We need the upper shell of a toy quadcopter's body. It covers the circuit board, and people press on it. Datum: floor under the middle, y to the nose, z up.

- Sits on the lower shell at z 27; outline 40 wide, nose at y 59.4.
- Meets the battery's tail cap at y −41, where the body is 38.8 wide and its crown at z 48.1.
- Four arms pass out at 31° to x, towards (±70, ±58): 12.4 wide, arched from z 29 to 36.5.
- Four 1.4 screws come up at (±16.3, −38.3) and (±12.2, 33.4), through ears with their top at z 28.05, to z 32.
- Button: 9.4 across, at y −16; flange 11.4 across with its top at z 48.2, notched towards the nose; must not turn.
- Light pipe: 11 × 1.9 tongue, pressed in at y −30.6, flange top at z 46.6.
- Electronics reach z 45.5.
- 15 N down on the middle of the back.
- Visible surface; 200,000 a year.

A domed shell carries a push on its back far better than a flat lid, so the back rises to z 51.5 and falls away on all sides. The skin is 0.9 mm ABS, moulded in a two-plate mould. How it takes 15 N on one spot has to be tested.

Everything inside points down, so the core forms it without slides. That includes the arches for the arms, which are open at the bottom and leave 0.1 mm round each arm.

Four 3.2 mm bosses reach down to the ears and take about 4 mm of each screw, so no fastener shows from above. The button slides in a 9.8 mm hole with a short guide round it; its flange can't pass, and a small rib enters the notch to stop it turning. The light pipe's slot has a sleeve that gives the press fit some depth, with a lead-in at its foot.

The bosses are about 3.4 mm thick where they run into the 0.9 mm skin. With holes that end just over the screws, at z 34, the front pair would be solid for another 9 mm and leave sinks in the visible surface. So the two front holes run on to z 42, about 1.5 mm under the outside. Their core pins are 14 mm long and under 0.9 mm thick at the tip, and could bend or break, so they are inserts that can be changed.

The rear holes end at z 34, where the outside is just as near, and the bosses stay solid above them. These will still leave some sink, and the front pair a little, as its walls are 1.3 mm thick round the holes and it is solid over their ends. So the outside has a fine spark-eroded texture in place of a polish, to hide it. It is no rougher than Ra 1.6 µm, because the upright band over the seam has only 1° of draft. The tail cap and the lower shell need the same texture to match, which is asked of their designers.

The part in build123d (millimetres):

```python
"""Canopy."""

import functools
import math
from bisect import bisect
from itertools import accumulate
from build123d import *

WALL, THIN, STOUT, DRAFT = 0.9, 0.9, 1.05, 1  # skins; ribs, bosses and flat walls; the ears; degrees
PLAY = 0.1
ROOM = 0.3
LEAD_IN = 0.3  # at the foot of the screw holes and of the light pipe's slot
PILOT_D = 1.1
BOSS_D = 3.2
LONG_SCREW = 6
FRONT_HOLE_TOP = 42  # the front screw holes run on over the screws, up to 1.5 under the outside
ROTOR_X, ROTOR_Y, ARM_ANGLE = 70, 58, 31
ROTORS = {"front left": (-1, 1, -1, 170), "front right": (1, 1, 1, -7), "rear right": (1, -1, -1, -125), "rear left": (-1, -1, 1, -8)}
SEAM, BELT, CAP_Y, NOSE_Y, NOSE_LEAN = 27, 3, -41, 59.4, 10  # the belt is the upright band over the seam
HULL = [(-47, 18.7, 46.4, 17), (-41, 19.4, 48.1, 15), (-25, 19.8, 50, 11.5), (0, 20, 51.5, 9), (25, 19.9, 50.6, 9), (40, 18.9, 48, 9),
        (48, 16.3, 44.4, 9.7), (54, 12.1, 39.2, 11.5), (57.5, 8.6, 34.9, 14.8), (60.5, 5, 30.6, 20.5)]
HULL_FULLNESS, TAIL = {1: 2.1, -1: 3.4}, (11.3, 0.65, 1)  # above and below the seam; the tail's length and bluntness in plan and height
BODY_SCREWS = [(x * side, y) for x, y in ((16.3, -38.3), (12.2, 33.4)) for side in (1, -1)]
EAR_T = STOUT
BUTTON_Y = -16
BUTTON_D = 9.4
BUTTON_SEAT = 48.2
SLIT_Y = -30.6
SLIT_L = 11
SLIT_W = 1.9
SLIT_SEAT = 46.6
ARM_SEAM = 29
ARM = [(-72, 6.2, 36.5, 22.4, 2), (-52, 6.2, 36.4, 22.4, 2), (-32, 6.1, 35.5, 22.6, 2.1), (-22, 6.3, 35.1, 22.6, 2.3), (-14, 7.5, 35.5, 22.4, 2.7),
       (-7, 10.3, 36.6, 22, 3.2), (1, 11.9, 36.9, 22, 3.3)]
ALONG_Y = Plane(origin=(0, 0, 0), x_dir=(0, 1, 0), z_dir=(0, 0, 1))


def tan(degrees):
    return math.tan(math.radians(degrees))


def discs(z, d, places=((0, 0),)):
    with BuildSketch(Plane.XY.offset(z)) as sketch:
        with Locations(*places):
            Circle(d / 2)
    return sketch.sketch


def panels(z, *boxes):
    """Rectangles at height z, each given as x0, x1, y0, y1."""
    with BuildSketch(Plane.XY.offset(z)) as sketch:
        for x0, x1, y0, y1 in boxes:
            with Locations(((x0 + x1) / 2, (y0 + y1) / 2)):
                Rectangle(abs(x1 - x0), abs(y1 - y0))
    return sketch.sketch


def arm_place(side, end):
    """An arm's own frame: the origin under the rotor, x outward along the arm."""
    return Location((side * ROTOR_X, end * ROTOR_Y, 0), (0, 0, math.degrees(math.atan2(end * tan(ARM_ANGLE), side))))


ARMS = [arm_place(side, end) for side, end, _, _ in ROTORS.values()]


def even(rows, count):
    """Rows at even steps, on curves that pass through the given rows and never overshoot them."""
    steps = [math.hypot(b[0] - a[0], max(abs(v - u) for u, v in zip(a[1:3], b[1:3]))) for a, b in zip(rows, rows[1:])]
    rates = [[(v - u) / h for u, v in zip(a, b)] for a, b, h in zip(rows, rows[1:], steps)]
    slopes = [rates[0], *([2 * p * q / (p + q) if p * q > 0 else 0 for p, q in zip(a, b)] for a, b in zip(rates, rates[1:])), rates[-1]]
    out = []
    for i in range(count):
        s, k = i * sum(steps) / (count - 1), 0
        while k < len(steps) - 1 and s > steps[k]:
            s, k = s - steps[k], k + 1
        t, h = s / steps[k], steps[k]
        out.append([(1 + 2 * t) * (1 - t) ** 2 * a + t * (1 - t) ** 2 * h * p + t * t * (3 - 2 * t) * b + t * t * (t - 1) * h * q
                    for a, b, p, q in zip(rows[k], rows[k + 1], slopes[k], slopes[k + 1])])
    return out


def steepness(rows, k, column):
    """How much wider than a wall is thick it lies across the rows, where that column slopes."""
    near = rows[max(k - 1, 0):k + 2]
    return max(math.hypot(1, (b[column] - a[column]) / (b[0] - a[0])) for a, b in zip(near, near[1:]))


def arch(x, half, high, fullness, base, draft=1.5, belt=0, flank=0, crown=0):
    """A half section across x, standing on (or hanging from) base. Fullness 2 is an ellipse, 4 nearly square. A belt is an upright band at its foot, which ends in a crease.
    With the wall's thickness at flank and crown it is the room inside, which reaches a little past the base."""
    lean = min(tan(draft) * abs(high), 0.6 * half)
    turns = [k * math.pi / 400 for k in range(401)]
    rise = [math.sin(t) ** (2 / fullness) if 0 < k < 400 else 0 for k, t in enumerate(turns)]
    fine = [Vector(x, (half - lean * r) * math.copysign(abs(math.cos(t)) ** (2 / fullness), math.cos(t)), base + high * r) for t, r in zip(turns, rise)]
    if flank:
        steps = [(b - a) * math.copysign(1, high) for a, b in zip(fine[:1] + fine, fine[1:] + fine[-1:])]
        fine = [point + Vector(0, -flank**2 * step.Z, crown**2 * step.Y) / math.hypot(flank * step.Z, crown * step.Y) for point, step in zip(fine, steps)]
        past = [Vector(0, way * lean, -high).normalized() * 0.4 for way in (1, -1)]
        fine = [fine[0] + past[0], *fine, fine[-1] + past[1]]
    run = [0, *accumulate((b - a).length for a, b in zip(fine, fine[1:]))]
    spots = [(bisect(run, s := run[-1] * k / 12) - 1, s) for k in range(1, 12)]
    points = [fine[0], *(fine[i] + (fine[i + 1] - fine[i]) * ((s - run[i]) / (run[i + 1] - run[i])) for i, s in spots), fine[-1]]
    ways = [Vector(0, -lean, way * high).normalized() * (run[-1] / 12) for way in (1, -1)]
    curve = Edge.make_spline(points, ways, parameters=list(range(13)), scale=False)
    if not belt:
        return Wire([curve, Edge.make_line(points[-1], points[0])])
    band = belt * math.tanh(high / 6)
    share = run[bisect(rise[:200], 1.07 * band / high)] / run[-1]
    dome, foot = curve.trim(share, 1 - share), half - band * tan(draft) * 0.7
    corners = [dome @ 1, Vector(x, -foot, base + band), points[-1], points[0], Vector(x, foot, base + band), dome @ 0]
    return Wire([dome, *(Edge.make_line(a, b) for a, b in zip(corners, corners[1:]))])


def half_body(rows, base, side, wall, dome, way, at=Plane.XY, belt=0):
    """A smooth half shell's solid through rows of x, half width, height and fullness, closed by a dome at its first (way -1) or last row. With a wall it is the room inside."""
    rows = [(*row, wall * steepness(rows, k, 1), wall * steepness(rows, k, 2)) for k, row in enumerate(rows)][::way]
    (x, half, high, n, flank, crown), (depth, plan, height) = rows[-1], dome
    rows += [(x + way * (depth - wall) * math.sqrt(1 - f * f), half * f**plan, high * f**height, n, flank * f**plan, crown * f**height)
             for f in (0.97, 0.93, 0.87, 0.8, 0.7, 0.6, 0.5, 0.4, 0.3, 0.2, 0.14)]
    rows = even(rows[::way], 32)
    return Solid.make_loft([at * arch(x, half, side * high, n, base, 1.5 * min(steepness(rows, k, 1), 4), belt, flank, crown) for k, (x, half, high, n, flank, crown) in enumerate(rows)])


@functools.cache
def hull(side, wall=0):
    """The fuselage above (1) or below (-1) its seam, with the flat on its nose."""
    rows = [(y, half, crown - SEAM if side > 0 else SEAM - belly, HULL_FULLNESS[side]) for y, half, crown, belly in HULL]
    with BuildPart() as body:
        add(half_body(rows, SEAM, side, wall, TAIL, -1, ALONG_Y, BELT if side > 0 and not wall else 0))
        split(bisect_by=Plane((0, NOSE_Y - wall, SEAM), z_dir=(0, -1, -side * tan(NOSE_LEAN))))
    return body.part


@functools.cache
def arm_gate(grow):
    """The arch in the canopy's side that an arm passes through."""
    _, half, ridge, _, fullness = ARM[0]
    with BuildPart() as gate:
        extrude(Face(arch(-72, half + grow, ridge - ARM_SEAM + grow, fullness, ARM_SEAM)), 24, dir=(1, 0, 0))
        extrude(panels(ARM_SEAM, (-72, -48, -half - grow, half + grow)), -4, taper=-DRAFT)
    return gate.part


def slit(z, grow=0):
    with BuildSketch(Plane.XY.offset(z)) as sketch:
        with Locations((0, SLIT_Y)):
            SlotOverall(SLIT_L + 2 * grow, SLIT_W + 2 * grow, rotation=90)
    return sketch.sketch


with BuildPart() as room:
    add(hull(1, WALL))
    extrude(discs(SEAM + EAR_T, BOSS_D, BODY_SCREWS), 22, taper=-DRAFT / 2, mode=Mode.SUBTRACT)  # screw bosses
    extrude(discs(BUTTON_SEAT + ROOM, BUTTON_D + 2.4, [(0, BUTTON_Y)]), 4, mode=Mode.SUBTRACT)  # the button's guide
    extrude(panels(BUTTON_SEAT - 1.4, (-THIN / 2, THIN / 2, BUTTON_Y + BUTTON_D / 2 + 0.4, BUTTON_Y + BUTTON_D / 2 + 1.6)), 6, mode=Mode.SUBTRACT)  # keeps it from turning
    extrude(slit(SLIT_SEAT, THIN), 4, mode=Mode.SUBTRACT)  # the light pipe's sleeve
with BuildPart() as canopy:
    add(hull(1))  # its outside is spark-eroded, no rougher than Ra 1.6
    add(room.part, mode=Mode.SUBTRACT)
    split(bisect_by=Plane((0, CAP_Y, 0), z_dir=(0, 1, 0)))
    with Locations(*ARMS):
        add(arm_gate(PLAY), mode=Mode.SUBTRACT)
    extrude(discs(SEAM + EAR_T, PILOT_D + PLAY / 2, BODY_SCREWS[:2]), LONG_SCREW, taper=DRAFT * 0.6, mode=Mode.SUBTRACT)
    extrude(discs(SEAM + EAR_T, PILOT_D + PLAY / 2, BODY_SCREWS[2:]), FRONT_HOLE_TOP - SEAM - EAR_T, taper=DRAFT * 0.6, mode=Mode.SUBTRACT)  # so that the front bosses sink the skin less
    extrude(discs(SEAM + EAR_T, PILOT_D + 2 * LEAD_IN, BODY_SCREWS), LEAD_IN, taper=45, mode=Mode.SUBTRACT)
    extrude(discs(BUTTON_SEAT - 1, BUTTON_D + 0.4, [(0, BUTTON_Y)]), 6, mode=Mode.SUBTRACT)
    extrude(slit(SLIT_SEAT - 1), 6, mode=Mode.SUBTRACT)
    extrude(slit(SLIT_SEAT, LEAD_IN), 0.6, taper=30, mode=Mode.SUBTRACT)  # lead-in

result = canopy.part
```
